Six power transistors on a circuit board have to give their heat, about 2 W together, to an aluminium lid. Each is 3.3 mm square, they stand in one row at 4.4 mm pitch, and the lid's inner face lies 2.04 mm above their tops when it is closed. The filling must insulate, take up the scatter of that gap without bending the board, and stay on the lid when a technician lifts it; 1,500 a year.

A gap that varies calls for something soft, so I use ceramic-filled silicone of 3 W/m K, cut from strip with a steel-rule die. One face is self-adhesive and stays on the lid.

The free thickness is 2.5 mm. Closing the lid squeezes it to 2.04 mm, about 18%, which keeps it in touch with all six tops.

The row is 25.3 mm long and 3.3 mm wide. A pad of 28 by 6 mm covers it with more than 1 mm to spare on every side, so it needs no careful placing. Its corners have a 1 mm radius.

Counting only the transistors' 65 mm², the pad's resistance is 0.00204 / (3 × 0.000065) = 10 K/W, so 2 W makes about 21 K.

The part in build123d (millimetres):

```python
"""Thermal pad. Drawn at its free thickness; the cover squeezes it onto the MOSFETs"""

from build123d import *

NOTCH_R = 1
PAD_W, PAD_L, PAD_T = 6, 28, 2.5

with BuildPart() as pad:
    with BuildSketch():
        RectangleRounded(PAD_W, PAD_L, NOTCH_R)
    extrude(amount=PAD_T)

result = pad.part
```
